We need three a year of the inward, anode-side skin for the left belly fin of a robot fish. This skin locates the whole fin on the hull. The filled fin weighs about 83 g and is sometimes lifted out of the water with the fish.

Datum: snout, x aft, y up; the cell's seam lies 25 mm left of the hull's mid-plane.

Hull: soft flat belly at y=-55, with a slot 1.5 mm deep from x=114.85 to 155.15. Across, the slot runs from 21.8 to 25.95 mm off the mid-plane.

Outward skin, outline (x,y,radius): 97.5,-55,4.5; 116.5,-86.5,95; 155.5,-117.5,43; 195,-100.5,33; 203.5,-55,24. Its channel starts 4 mm inside. A spigot 0.8 mm tall, 1.5 mm wider than the channel, ends at the seam.

In the cell: a membrane with fabric edge, 0.23 mm together and as wide as the spigot; 2 mm of electrolyte with felt; a 0.1 mm liner. Wires of 0.25 mm leave through the rim and end 2 to 3 mm outside it, at 99.5,-64 and 195,-96.5. Salt water outside.

The hull and the other skin are both soft, so this part needs shapes that find their place before the adhesive sets. I cast it in Shore 20A silicone.

A tenon 40 mm long stands 1.5 mm into the belly's slot, with 0.15 mm play. It fixes the fin's position and adds bonded area on its sides, against the fin being bent sideways when the fish is lifted.

Toward the other skin the rim rises 0.8 mm past the seam as a lip, with 0.2 mm play round the spigot. A step inside it seats the membrane and its fabric edge.

The anode pocket is 2.23 mm deep, for membrane, electrolyte and liner. The wall behind it is 3.8 mm, and its outer edge is rounded by 3 mm. Both wires get cranked slots 0.35 mm wide; the cathode's passes through the lip. They are filled with adhesive when the rim is closed.

The model, in build123d:

```python
"""Pelvic inner skin left. x and y are as in the brief; z = 0 is the cell's seam, 25 mm left of the hull's mid-plane, and z points left, toward the other skin."""

from functools import cache
from math import acos, atan2, cos, tan
from build123d import *

LEFT, RIGHT = 1, -1
SIDES = (LEFT, RIGHT)
BELLY = -55
TENON = 1.5
ANODE_SPACE = 2
FELT, MEMBRANE, BORDER, LINER = 1, 0.13, 0.1, 0.1
LEDGE = 1.5  # the membrane's seat round the pocket
LIP, LIP_PLAY = 0.8, 0.2  # the anode's skin stands round that seat, and a spigot of the cathode's skin enters it
ANODE_DEPTH = MEMBRANE + ANODE_SPACE + LINER
WIRE, WIRE_BEND, WIRE_TAIL = 0.25, 1.2, 3
WIRE_WAY, WIRE_GRIP = 0.35, 2
TAIL_HALF = [(0, 27.5), (84, 16.5), (142, 14.5)]  # half thickness along it
TAIL_POCKET = [(4, -26.5, 2), (63, -21.5, 52), (128, -21.5, 3), (128, 20.5, 3), (73.5, 20.5, 52), (4, 26.5, 2)]
TAIL_RIB, TAIL_RIB_START, TAIL_FORK, TAIL_PRONG_Y = 5, 14.5, (83, 92), 8
SPINE_ROOT_Y = 58
SPINES = [(81.5, 8, 21, 105), (103, 18, 22, 114.5), (126, 21, 19, 117.5), (147, 30, 18, 118.5), (170, 55, 13.5, 117.5)]
SPINE_TIP = 35
DORSAL_BASE = [(70, 44, 3), (174.5, 44, 3), (174.5, 60, 3), (70, 66, 3)]
DORSAL_RIM = 4
PECTORAL = [(-2, -14.5, 3), (47, -50.5, 2.2), (61, -12.5, 34), (98.5, -17, 2.2), (92.5, 14.5, 21), (134.5, 22, 2.2), (116.5, 40, 15), (129, 60, 2.2),
            (98.5, 48.5, 12), (89, 74.5, 2.2), (-2, 21, 3)]
RAYS = [((86, 70), 30.5, 88, 10, 65), ((122, 54.5), 20, 97, 39, 90), ((126, 22.5), 12, 97, 6, 74), ((92.5, -13.5), -1, 42, 5, 65), ((44, -45), -35, 44, 4, 46)]
RAY_RIB = 5.6
RIBS = [*((tip, angle, length) for (tip, angle, *_), length in zip(RAYS[1:-1], (97, 113, 74))), ((120, 38), 16, 56), ((97, 2.5), 5, 39), ((52, -31), -20, 17)]
FINGERS = [((24, 26), (88, 56)), ((9, 4.5), (108, 26.5)), ((9, -6.5), (87, -7.2)), ((10, -14), (42, -35))]  # the rooms between the rays, from mouth to end
PECTORAL_RIM = 4.5
PELVIC = [(97.5, BELLY, 4.5), (116.5, -86.5, 95), (155.5, -117.5, 43), (195, -100.5, 33), (203.5, BELLY, 24)]
PELVIC_RIM = 4
PELVIC_WALL = 3.8
PELVIC_EDGE = 3
PELVIC_TENON = (115, 155)  # on the inner skin, from x to x


def outline(corners, inset=0):
    """The face inside corners (x, y, radius), moved inward by inset. Radii shrink where a side is too short for them."""
    count = len(corners)
    points = [Vector(x, y) for x, y, _ in corners]
    ways = [(points[(k + 1) % count] - points[k]).normalized() for k in range(count)]
    turns = [atan2(ways[k - 1].cross(ways[k]).Z, ways[k - 1].dot(ways[k])) for k in range(count)]
    inward = [Vector(-way.Y, way.X) for way in ways]
    points = [p + (inward[k - 1] + inward[k]) * (inset / (1 + cos(turns[k]))) for k, p in enumerate(points)]
    radii = [r and max(r - inset * (1 if turn > 0 else -1), 1) for (_, _, r), turn in zip(corners, turns)]
    legs = [r * tan(abs(turn) / 2) for r, turn in zip(radii, turns)]
    room = [min(1, 0.97 * (points[(k + 1) % count] - points[k]).length / (legs[k] + legs[(k + 1) % count] or 1)) for k in range(count)]
    legs = [leg * min(room[k - 1], room[k]) for k, leg in enumerate(legs)]
    with BuildSketch() as face:
        with BuildLine():
            for k, p in enumerate(points):
                after = (k + 1) % count
                if legs[k]:
                    TangentArc(p - ways[k - 1] * legs[k], p + ways[k] * legs[k], tangent=ways[k - 1])
                Line(p + ways[k] * legs[k], points[after] - ways[k] * legs[after])
        make_face()
    return face.sketch


def window(x0, y0, x1, y1, radius=1):
    return outline([(x0, y0, radius), (x1, y0, radius), (x1, y1, radius), (x0, y1, radius)])


def path(points, radius):
    """Straight runs through points, joined by bends of that radius."""
    points = [Vector(p) for p in points]
    with BuildLine() as line:
        start = points[0]
        for before, corner, after in zip(points, points[1:], points[2:]):
            come, go = (corner - before).normalized(), (after - corner).normalized()
            leg = radius * tan(acos(come.dot(go)) / 2)
            if (corner - come * leg - start).length > 1e-6:
                Line(start, corner - come * leg)
            start = corner + go * leg
            TangentArc(corner - come * leg, start, tangent=come)
        Line(start, points[-1])
    return Wire(line.edges())


def slab(sketch, z0, z1, edge=0):
    """A prism from z0 to z1, its edge at z1 rounded."""
    with BuildPart() as prism:
        extrude(sketch.moved(Pos(0, 0, z0)), z1 - z0, dir=(0, 0, 1))
        if edge:
            fillet(prism.edges().group_by(Axis.Z)[-1 if z1 > z0 else 0], edge)
    return prism.part


def handed(part, hand):
    """The part as drawn, or its mirror image in the xy plane."""
    with BuildPart() as piece:
        add(part)
        if hand < 0:
            mirror(about=Plane.XY, mode=Mode.REPLACE)
    return piece.part


def spot(frame, *point):
    return (frame * Pos(*point)).position


def lip(cell):
    """The height at which the skins' rims meet; the tail's tray needs no lip, as it lies in a recess."""
    return 0 if cell == "tail" else LIP


def spine_frame(x, rake):
    return Pos(x, SPINE_ROOT_Y) * Rot(0, 0, -rake)


def spine(x, rake, width, length, inset=0, start=-6, end=None):
    """One spine; its tip is pointed in front and round behind."""
    half = width / 2
    top = [(half, end + inset, 0), (-half, end + inset, 0)] if end else [(half, length - 0.2 * width, 0.7 * width), (-half, length + 1, 3.2)]
    return outline([(-half, start - inset, 0), (half, start - inset, 0), *top], inset).moved(spine_frame(x, rake))


@cache
def pocket(cell, grow=0):
    """The wetted room of a cell, grown all round."""
    if cell == "dorsal":
        with BuildSketch() as comb:
            add(outline(DORSAL_BASE, DORSAL_RIM - grow))
            for x, rake, width, length in SPINES:
                add(spine(x, rake, width, length, DORSAL_RIM - grow, end=length - SPINE_TIP + grow))
        return comb.sketch
    if cell == "pectoral":
        with BuildSketch() as fan:
            add(outline(PECTORAL, PECTORAL_RIM - grow))
            for tip, angle, length in RIBS:
                with Locations(Pos(*tip) * Rot(0, 0, angle)):
                    SlotCenterToCenter(2 * length, RAY_RIB - 2 * grow, mode=Mode.SUBTRACT)
        return fan.sketch
    if cell == "tail":
        prongs = [[(TAIL_RIB_START, way * TAIL_PRONG_Y), (TAIL_FORK[0], way * TAIL_PRONG_Y), (TAIL_FORK[1], 0)] for way in SIDES]
        with BuildSketch() as channels:
            add(outline(TAIL_POCKET, -grow))
            for rib in (*prongs, [(TAIL_FORK[1], 0), (TAIL_HALF[-1][0], 0)]):
                SlotArc(path(rib, TAIL_RIB), TAIL_RIB - 2 * grow, mode=Mode.SUBTRACT)
        return channels.sketch
    return outline(PELVIC, PELVIC_RIM - grow)


def collector_route(cell, pole):
    """The stitch line of a current collector, from its tail outside the rim, a short way along the rim, and over the felt"""
    cathode = pole == "cathode"
    if cell == "tail":
        y, wall, near, far, row = (-12 if cathode else -8), TAIL_POCKET[0][0] - WIRE_GRIP / 2, 8, 123, 18
        upper = [(far, row), (far, 7), (94, 7), (87, 13), (near, 13), (near, 2), (80, 2)]
        return [(-WIRE_TAIL, y), (wall, y), (wall, row), *upper, *((u, -v) for u, v in upper[::-1]), (near, -row)]
    if cell == "dorsal":
        route, x = [], (76 if cathode else 78.5)
        front, floor = (edge + DORSAL_RIM - WIRE_GRIP / 2 for edge in DORSAL_BASE[0][:2])
        for root, rake, _, length in SPINES:
            frame = spine_frame(root, rake)
            route += [spot(frame, u, v) for u, v in ((-1.5, -4), (-1.5, length - SPINE_TIP - 5), (1.5, length - SPINE_TIP - 5), (1.5, -4))]
        return [(x, DORSAL_BASE[0][1] - WIRE_TAIL), (x, floor), (front, floor), (front, SPINE_ROOT_Y), (79.5, SPINE_ROOT_Y), *[(p.X, p.Y) for p in route[1:-1]]]
    if cell == "pectoral":
        wall = PECTORAL[0][0] + PECTORAL_RIM - WIRE_GRIP / 2
        fan = []
        for mouth, end in ((Vector(a), Vector(b)) for a, b in FINGERS):
            aside = Vector(0, 0, 1.5).cross((end - mouth).normalized())
            fan += [(p.X, p.Y) for p in (mouth + aside, end + aside, end - aside, mouth - aside)]
        y, leave, fan = (-3, 15, fan[:-1]) if cathode else (-9, -1, fan[:0:-1])
        return [(PECTORAL[0][0] - WIRE_TAIL, y), (wall, y), (wall, leave), *fan]
    rows = [(118, -61), (180, -61), (186, -71.5), (121, -71.5), (126, -81), (185, -81), (185, -87), (134, -87), (142, -93.5), (176, -93.5)]
    return [(195, -96.5), (189, -96.5), (193.4, -89.5), (189, -87.5), *rows[::-1]] if cathode else [(99.5, -64), (106.3, -64), (110.5, -71), *rows]


@cache
def wire_way(cell, pole):
    """The cranked slot in which a collector leaves the cell; it takes the pull off the felt, and fills with adhesive as the rim is bonded."""
    with BuildSketch() as slot:
        with BuildLine():
            add(path(collector_route(cell, pole)[:5 if cell == "dorsal" else 4], WIRE_BEND).edges())
        trace(line_width=WIRE_WAY)
    return slab(slot.sketch, 0, FELT + WIRE) if pole == "cathode" else slab(slot.sketch, lip(cell), -MEMBRANE - FELT - WIRE)


def anode_room(cell):
    with BuildPart() as room:
        extrude(pocket(cell), -ANODE_DEPTH)
        add(slab(pocket(cell, LEDGE + (LIP_PLAY if lip(cell) else 0)), lip(cell), -MEMBRANE - BORDER))
        add(wire_way(cell, "anode"))
        if lip(cell):
            add(wire_way(cell, "cathode"))
    return room.part


def pelvic_tenon(play=0):
    """It stands in a mortise of the belly; in the cell's frame."""
    fore, aft = PELVIC_TENON
    return slab(window(fore - play, BELLY - TENON, aft + play, BELLY + TENON, 0), LIP + play, PELVIC_EDGE - ANODE_DEPTH - PELVIC_WALL - play)


side = LEFT

with BuildPart() as skin:
    add([slab(outline(PELVIC), LIP, -ANODE_DEPTH - PELVIC_WALL, PELVIC_EDGE), pelvic_tenon()])
    add(anode_room("pelvic"), mode=Mode.SUBTRACT)

result = handed(skin.part, side)
```
